A servo motor sticks out of the side of a robot's elbow and needs a closed cover against oil mist, chips and knocks. Seen from the housing's rim, with the motor's axis as origin, the 80 mm square motor reaches out 107 mm, and its plugs point to about 25° and need room for their cables to turn beyond a radius of 85 mm. The housing offers a 14 mm high spigot that follows two arcs joined by tangents, 72.8 mm round the axis and 25.8 mm round the point (84, 44), with a sealing ring 3 mm from its foot at the housing's rim and three M4 threads in its flank, 9 mm from that foot at 110°, 185° and 260°. The closed room must allow an air leak test. The cover rides on a moving arm, so weight counts; 300 a year.

Only the cables need the extra width. A round cover about the motor's axis would have to be 250 mm across to hold them, so the cap follows the spigot's two arcs, with outside radii of 77 and 30 mm.

A deep one-piece shell in these numbers is a sand casting in A356, open side down over a core. It is 129 mm deep with 6 mm walls and 1° draft, which leaves 16 mm behind the motor.

At the mouth a 15 mm deep seat is milled for the 14 mm spigot, so the rim closes first, and about 4 mm of wall remain there. A 1 mm bevel leads the mouth over the sealing ring without cutting it. Three countersunk holes take flush M4 screws through the side. They lie 6 mm further in than the sealing ring, so air and oil mist that pass a dry head go round the spigot's end into the room, and threadlocker on the thread alone does not close this way. Each screw therefore goes in with a bead of neutral-cure silicone sealant all round under its head, which does not attack the aluminium. The leak test waits until the silicone has cured, and a screw that has been out gets a new bead.

For the leak test the end has an M5 port with a 12 mm spot face. A pad inside thickens the wall, so 6.5 mm of thread remain.

The model, in build123d:

```python
"""Motor cap."""

import math
from dataclasses import dataclass
from build123d import *

DRAFT = 1.5
STOCK = 3
EDGE = 0.5  # lead-in chamfers
PITCH = {3: 0.5, 4: 0.7, 5: 0.8, 6: 1, 8: 1.25, 10: 1.5, 16: 2, 32: 1.5}
CLEAR = {3: 3.4, 4: 4.5, 5: 5.5, 6: 6.6, 8: 9, 10: 11, 16: 18}
CORD, GROOVE_W, GROOVE_H = 2, 2.7, 1.55  # O-rings and their grooves
CAP_R, CAP_LOBE, CAP_LOBE_R, CAP_SEAT, CAP_END, CAP_WALL = 77, (84, 44), 30, -61, -190, 6
LIP_IN = 4
LIP_H = 14
LIP_SCREWS = 9
LIP_LEAD = 1
TEST_PORT_AT, TEST_SEAT, TEST_PAD = (60, 50), (12, 1.5), (18, 2)  # in the cap's end; diameter and depth of its spot face
SHAFT_BEARING = (10, 22, 6)
WAYS = {"+X": (1, 0, 0), "-X": (-1, 0, 0), "+Y": (0, 1, 0), "-Y": (0, -1, 0), "+Z": (0, 0, 1), "-Z": (0, 0, -1)}
CENTRE = ((0, 0),)


def on(way, x=0, y=0, z=0):
    """A face at that point which looks that way."""
    return Plane((x, y, z), (0, 1, 0) if "X" in way else (1, 0, 0), WAYS[way]).location


def polar(r, angle):
    return r * math.cos(math.radians(angle)), r * math.sin(math.radians(angle))


@dataclass(frozen=True)
class Holes:
    """Like holes under one face. kind: drill, tap, ream or bore; well: height of a counterbore above the face; lead: chamfer of the mouth; fine: a fine pitch."""
    face: Location
    spots: tuple
    d: float
    depth: float
    kind: str = "drill"
    blind: bool = False
    well: float = 0
    well_d: float = 0
    lead: float = 0
    fine: float = 0

    @property
    def pitch(self):
        return self.fine or PITCH[self.d]

    @property
    def drilled(self):
        """Diameter and depth of the drill that goes ahead of a tap."""
        return self.d - self.pitch, self.depth + 3 * self.pitch * self.blind


@dataclass(frozen=True)
class Pocket:
    """A milled face: all that stands within height above the floor goes, inside a rectangle with round corners."""
    floor: Location
    length: float
    width: float
    height: float = 2 * STOCK
    r: float = 10.5


@dataclass(frozen=True)
class Turned:
    """A round piece along z from start: its steps outside and inside, each a diameter and the z where it ends."""
    start: float
    outside: tuple
    inside: tuple = ()
    edge: float = EDGE

    @property
    def end(self):
        return self.outside[-1][1]

    def side(self, inner=False):
        """Radius and z along one side, with every edge that stands out chamfered."""
        steps, out = (self.inside, -1) if inner else (self.outside, 1)
        points, z = [], self.start
        for k, (d, end) in enumerate(steps):
            cuts = [min(self.edge, out * (d - steps[j][0]) / 4) if 0 <= j < len(steps) else self.edge for j in (k - 1, k + 1)]
            first, last = (max(c, 0) * (d > 0) for c in cuts)
            points += [(d / 2 - out * first, z)] * (first > 0) + [(d / 2, z + first), (d / 2, end - last)] + [(d / 2 - out * last, end)] * (last > 0)
            z = end
        return points or [(0, self.start), (0, self.end)]


@dataclass(frozen=True)
class Neck:
    """The groove of an O-ring round a pilot: the bore that the ring seals, and the z of its middle."""
    bore: float
    z: float

    @property
    def floor(self):
        return self.bore - 2 * GROOVE_H

    @property
    def ring(self):
        return self.bore - 2 * CORD


CAP_SPOTS = [Rot(0, 0, angle) * on("+X", CAP_R - 0.2, 0, -LIP_SCREWS) for angle in (110, 185, 260)]


def machine(*features):
    """Cuts holes, pockets and grooves into the piece that is being built."""
    for f in features:
        if isinstance(f, Pocket):
            with BuildSketch(f.floor) as outline:
                RectangleRounded(f.length, f.width, f.r)
            extrude(outline.sketch, f.height, mode=Mode.SUBTRACT)
            continue
        if isinstance(f, Neck):
            put(Pos(0, 0, f.z - GROOVE_W / 2), turned(Turned(0, [(f.bore + 1, GROOVE_W)], [(f.floor, GROOVE_W)], 0)), Mode.SUBTRACT)
            continue
        r = f.d / 2
        points = [(0, f.well), (f.well_d / 2, f.well), (f.well_d / 2, 0)] if f.well else [(0, 0)]
        points += [(r + f.lead, 0)] * (f.lead > 0) + [(r, -f.lead), (r, -f.depth)]
        if f.kind == "tap" and f.blind:
            core, deep = f.drilled
            points += [(core / 2, -f.depth), (core / 2, -deep), (0, -deep - 0.18 * core)]
        else:
            points += [(0, -f.depth)]
        with Locations([f.face * Pos(*spot) for spot in f.spots]):
            add(spun(points), mode=Mode.SUBTRACT)


def spun(points):
    """The solid that an outline of radii and heights sweeps about z."""
    return Solid.revolve(Face(Wire.make_polygon([(r, 0, z) for r, z in points])), 360, Axis.Z)


def turned(shape):
    return spun(shape.side() + shape.side(inner=True)[::-1])


def drafted(outline, height, edge=0, taper=DRAFT):
    """A flat outline drawn up along its normal with draft, its far edge rounded."""
    with BuildPart() as pad:
        extrude(outline, height, taper=taper)
        if edge:
            fillet(pad.faces().sort_by(Axis((0, 0, 0), outline.faces()[0].normal_at()))[-1].edges(), edge)
    return pad.part


def loop(r1, at, r2):
    """The outline of a band round a circle of r1 at the origin and one of r2 at that point."""
    aim, turn = math.degrees(math.atan2(at[1], at[0])), math.degrees(math.acos((r1 - r2) / math.hypot(*at)))
    near = [Vector(polar(r1, aim + a)) for a in (turn, 180, -turn)]
    far = [Vector(at) + Vector(polar(r2, aim + a)) for a in (-turn, 0, turn)]
    with BuildSketch() as outline:
        with BuildLine():
            ThreePointArc(*near)
            Line(near[2], far[0])
            ThreePointArc(*far)
            Line(far[2], near[0])
        make_face()
    return outline.sketch


def put(place, shape, mode=Mode.ADD):
    """Adds a shape to the piece that is being built, or takes it away."""
    add(place * shape, mode=mode)


def make_round(shape, *features):
    with BuildPart() as piece:
        add(turned(shape))
        machine(*features)
    return piece.part


def make_race(size, outer):
    """One ring of a deep-groove ball bearing; the balls are a band on the inner ring that runs in the groove of the outer one."""
    d, big, width = size
    split, balls, side = d + round(0.32 * (big - d), 1), d + round(0.75 * (big - d), 1), width / 4
    if outer:
        return make_round(Turned(0, [(big, width)], [(split + 0.05, side - 0.05), (balls + 0.05, width - side + 0.05), (split + 0.05, width)], 0.3))
    return make_round(Turned(0, [(split, side), (balls, width - side), (split, width)], [(d, width)], 0.3))


def cap_outline(inset):
    return loop(CAP_R - inset, CAP_LOBE, CAP_LOBE_R - inset)


def leftward(z, outline):
    return -(Pos(0, 0, z) * outline.faces()[0])


CAP_L = CAP_SEAT - CAP_END
CAP_HOLES = [Holes(spot * Pos(0, 0, 0.2), CENTRE, CLEAR[4], LIP_IN + 1, lead=2.45) for spot in CAP_SPOTS]  # on the room's side of the sealing ring: silicone under the heads closes them
TEST_PORT = Holes(on("-Z", *TEST_PORT_AT, TEST_SEAT[1] - CAP_L), CENTRE, 5, CAP_WALL + TEST_PAD[1] - TEST_SEAT[1], "tap", well=TEST_SEAT[1], well_d=TEST_SEAT[0])


def cap_body():
    return drafted(leftward(STOCK, cap_outline(0)), CAP_L + STOCK, 6, 1)


def cap_room():
    r, height = TEST_PAD[0] / 2, TEST_PAD[1]
    with BuildPart() as room:
        add(drafted(leftward(STOCK, cap_outline(CAP_WALL)), CAP_L + STOCK - CAP_WALL, 4, 1))
        put(Pos(*TEST_PORT_AT, CAP_WALL - CAP_L), spun([(0, 0), (r + height, 0), (r, height), (0, height)]), Mode.SUBTRACT)
    return room.part


inner = make_race(SHAFT_BEARING, False)

with BuildPart() as cap:
    add(cap_body())
    add(cap_room(), mode=Mode.SUBTRACT)
    split(bisect_by=Plane.XY, keep=Keep.BOTTOM)
    extrude(cap_outline(LIP_IN), -LIP_H - 1, mode=Mode.SUBTRACT)
    add(drafted(leftward(0, cap_outline(LIP_IN - LIP_LEAD)), LIP_LEAD + 1, taper=45), mode=Mode.SUBTRACT)
    machine(*CAP_HOLES, TEST_PORT)

result = cap.part
```
